- Left side of a small robot's trunk. It holds the servo that swings the arm, and joins the front and rear plates.
- Datum: the servo's output axis at the trunk's middle; x outward, y rearward, z up, in mm.
- The servo's face lies at x = 42.3, covering y −12.5 to 30.5 and z ±16. It has 1.6 pilots at y = −9.5 and 27.5, z = ±13.
- The output carries a 20 mm horn that turns from x = 44 outward, on a 10 mm hub that begins at x = 41. The arm sweeps beyond x = 48.
- Front and rear plates lie on the planes y = −18 and y = 36. Their M2 screws enter at x = 36.8, z = ±10.
- Loads: 1.03 N m about the output axis at stall; 0.3 N m from an outstretched arm.
- It also needs a place above the servo to hook a thin carrying cord, 8 N.
- 1,500 a year, used indoors.

One folded sheet can be servo plate and corner joint together. I use 1.21 mm 5052-H32, punched on a turret and bent twice, with no dedicated die at this volume.

The plate lies on the servo's face and takes four screws. At stall each sees 1,030/(4 × 22.6) = 11 N. An eight-sided window, 39.5 × 28 mm, clears the output and horn; its cut corners leave metal round the screw holes.

Both flanges turn inward to meet the front and rear plates. Sheet alone is short for an M2 thread, so the punch draws a 0.9 mm collar behind each hole, giving 2.1 mm.

The plate rises at the back into an ear with a slot 6.5 mm high for the cord. The bar above it is 3.5 mm deep: 8 N across 17.5 mm gives about 7 MPa.

CAD program (build123d, mm):

```python
"""Left shoulder frame. Side of the chest with a window for the servo, a carrying ear and two tapped flanges. In the torso's frame."""

from build123d import *

T = 1.21  # the stock gauge nearest to 1.2
BEND_R = 1.25
BEND = BEND_R + T  # from a flange's outer face to the start of its bend
RELIEF = 1.4  # notch beside a flange that ends inside the blank
EDGE_R = 1.0
M2 = 2.0
CLEAR_2 = 2.4
THREAD_COLLAR = 0.9  # drawn behind each tapped hole in sheet, for a thread of one diameter
FAR = 30.5
WIDE_TOP = 37.8
WIDE_HOLES = [(x, y) for x in (-9.5, 27.5) for y in (-13.0, 13.0)]
REACH = 26.0  # from the axis of the arm's sideways swing, at SHOULDER_X, in to the horn's outer face
ARM_T = 5.5
DRIVEN_Z = 38.0
OUTER_Z = DRIVEN_Z + ARM_T
SHOULDER_X = 74.0
HIP_Y = 12.5
FRONT, REAR = HIP_Y - FAR, 36.0  # inner faces of the body frames
SIDE_X = SHOULDER_X - REACH - (OUTER_Z - WIDE_TOP)  # inner face of a shoulder frame
SIDE_BOTTOM, EAR_TOP = -19.5, 29.5
SIDE_HOLES = [(x, z) for x in (-36.8, 36.8) for z in (-10.0, 10.0)]
X = Vector(1, 0, 0)
Y = Vector(0, 1, 0)


def at_x(x):
    """Sketch in (y, z); extrudes toward +x."""
    return Plane.YZ.offset(x)


def at_y(y):
    """Sketch in (x, z); extrudes toward -y."""
    return Plane.XZ.offset(-y)


def outline(*corners):
    """A face through corners (u, v) or (u, v, radius)."""
    turn = sum(a[0] * b[1] - a[1] * b[0] for a, b in zip(corners, corners[1:] + corners[:1]))
    face = Face(Wire.make_polygon([c[:2] for c in (corners if turn > 0 else corners[::-1])]))
    for u, v, *radius in corners:
        if radius:
            face = face.fillet_2d(radius[0], [face.vertices().sort_by_distance((u, v, 0))[0]])
    return face


def along(*half):
    """Half an outline and its image across v = 0."""
    return (*half, *((u, -v, *rest) for u, v, *rest in half[::-1]))


def holes(places, diameter):
    """Round holes, in a sketch."""
    with Locations(*places):
        Circle(diameter / 2, mode=Mode.SUBTRACT)


def bend(start, end, first, second):
    """A bend about the line from start to end, between two flats whose outer faces look toward first and second."""
    start, end, first, second = Vector(start), Vector(end), first.normalized(), second.normalized()
    strip = Face(Wire.make_polygon([start + first * BEND_R, start + first * BEND, end + first * BEND, end + first * BEND_R]))
    return Solid.revolve(strip, first.get_angle(second), Axis(start, first.cross(second)))


def collars(places):
    """Tapped holes in sheet, each with a drawn collar; a place's z runs from the outer face inward."""
    with Locations(*places):
        Cylinder((M2 + T) / 2, T + THREAD_COLLAR, align=(Align.CENTER, Align.CENTER, Align.MIN))
        Cylinder(M2 / 2, T + THREAD_COLLAR, align=(Align.CENTER, Align.CENTER, Align.MIN), mode=Mode.SUBTRACT)


front, rear, edge, flange_top = FRONT + BEND, REAR - BEND, SIDE_X - BEND_R, 14.0
with BuildPart() as frame:
    with BuildSketch(at_x(SIDE_X)):
        add(outline((front, SIDE_BOTTOM), (rear, SIDE_BOTTOM), (rear, flange_top + RELIEF), (REAR, flange_top + RELIEF), (REAR, EAR_TOP, 2), (5, EAR_TOP, 3), (front, flange_top + 2.5, 2)))
        add(outline(*along((-11, 7.5, 1), (-4, 14, 1), (22, 14, 1), (28.5, 7.5, 1))), mode=Mode.SUBTRACT)
        add(outline((8, 19.5, 1.5), (13, 26, 2), (30.5, 26, 2), (30.5, 19.5, 2)), mode=Mode.SUBTRACT)
        holes(WIDE_HOLES, CLEAR_2)
    extrude(amount=T)
    for way, y, face in ((-1, front, FRONT), (1, rear, REAR)):
        add(bend((edge, y, SIDE_BOTTOM), (edge, y, flange_top), X, Y * way))
        with BuildSketch(at_y(face)):
            add(outline((edge, SIDE_BOTTOM), (edge, flange_top), (edge - 7.6, flange_top, EDGE_R), (edge - 7.6, SIDE_BOTTOM, EDGE_R)))
        extrude(amount=way * T)
        collars([Pos(x, face, z) * Rot(X=90 * way) for x, z in SIDE_HOLES[2:]])

result = frame.part
```
